A push rod opens a bin's lid through this crank. The lid must be free to lift off it by hand. Positions are from the hinge pin's axis, with the lid shut.

- It turns on a 5 mm steel pin, unlubricated, between two knuckles 33 mm apart.
- The rod is a 5 mm wire, parallel to the pin, with 10 mm of straight length. It sits 17.5 mm from the axis, ahead and 37.5° below level. It is already in place when the crank is fitted, and pushes upward.
- A rib of the lid lies on the crank 20 mm ahead of the axis and 1 mm below it.
- The crank turns through 82°, about 20 times a day for ten years.
- If the lid is held shut, the rod pushes with 420 N and the rib bears down with 290 N.
- 60,000 a year.

Acetal runs dry on steel and is springy enough for a snap fit, so the crank is a single moulding.

The rod clicks into a jaw with a 5.3 mm bore and a 4.4 mm mouth, which spreads by 0.3 mm a side. The mouth is turned 55° so that the rod never pushes toward it.

The hub is 32 mm long and fills the space between the knuckles, which keeps the crank from sliding along the pin. It fits the pin closely only in the middle; toward the ends the bore widens for the cores.

A rounded toe, 10 mm wide, carries the lid's rib. The rib only lies on it, so the lid can rise further by hand.

A 3 mm web joins hub, jaw and toe. With the lid held shut, the section above the rod's bore is stressed most: 290 N x 6.1 mm = 1,770 N mm on a section modulus of about 33 mm³, or 54 MPa. Acetal yields at some 65 MPa, so this case needs a test.

The model, in CadQuery:

```python
"""Lid lug. A hub on the hinge pin, a jaw that clicks onto the lift rod, and a toe on which the lid lies.

Drawn on its side, with the lid shut: the pin's axis is z, x points to the rear and y up.
"""

from math import cos, radians, sin
import cadquery as cq

DRAFT = 1
RIB_DRAFT = 0.5
PLAY = 0.2  # in loose fits
CHANNEL_W = 33
HINGE_UP = 5
PIN_HOLE = 5.3
FRAME_Z = 4
CHAMFER = 0.5
ROD_HOLE = 5.3
CRANK, CRANK_DIP, TOE_Y, TOE_D, HUB_D, SLEEVE_D, LUG_W, LUG_WEB = 17.5, 37.5, -20, 4, 10, 8, 10, 3
JAW_D, JAW_MOUTH, JAW_ANGLE = 11, 4.4, 55  # the mouth faces away from every push of the rod
CRANK_Y, CRANK_Z = -CRANK * cos(radians(CRANK_DIP)), CRANK * sin(radians(CRANK_DIP))


def peg(d, z0, z1, lean=DRAFT, x=0, y=0):
    """A round boss or core pin: d across at z0, narrower at z1."""
    plane = cq.Plane(origin=(x, y, z0), xDir=(1, 0, 0), normal=(0, 0, z1 - z0))
    return cq.Workplane(plane).circle(d / 2).extrude(abs(z1 - z0), taper=lean)


hub, jaw, toe = (CHANNEL_W - 1) / 2, (CRANK_Y, -CRANK_Z), (TOE_Y, FRAME_Z - HINGE_UP - TOE_D / 2)
mouth = [(ROD_HOLE / 2 + CHAMFER, -JAW_D / 2), (JAW_MOUTH / 2, -JAW_D / 4), (JAW_MOUTH / 2, 0)]

lug = (
    cq.Workplane("XY")
    .polyline([(0, HUB_D / 2 - 1), toe, (CRANK_Y - JAW_D / 2 + 1, -CRANK_Z), jaw, (0, 0)])
    .close()
    .extrude(LUG_WEB / 2, both=True)
)
for way in (-1, 1):
    lug = (
        lug.union(peg(SLEEVE_D, 0, way * hub))
        .union(peg(HUB_D, 0, way * LUG_W / 2))
        .union(peg(JAW_D, 0, way * LUG_W / 2, DRAFT, *jaw))
        .union(peg(TOE_D, 0, way * LUG_W / 2, DRAFT, *toe))
        .cut(peg(PIN_HOLE + PLAY, way * hub, way * LUG_W / 2, RIB_DRAFT))
    )
lug = lug.cut(cq.Workplane("XY").circle(PIN_HOLE / 2).extrude(CHANNEL_W / 2, both=True))

jaw_plane = cq.Plane(
    origin=(*jaw, 0),
    xDir=(cos(radians(JAW_ANGLE)), sin(radians(JAW_ANGLE)), 0),
    normal=(0, 0, 1),
)
rod = cq.Workplane(jaw_plane).circle(ROD_HOLE / 2).extrude(LUG_W, both=True)
slot = (
    cq.Workplane(jaw_plane)
    .polyline(mouth + [(-x, y) for x, y in mouth[::-1]])
    .close()
    .extrude(LUG_W, both=True)
)

result = lug.cut(rod.union(slot))
```
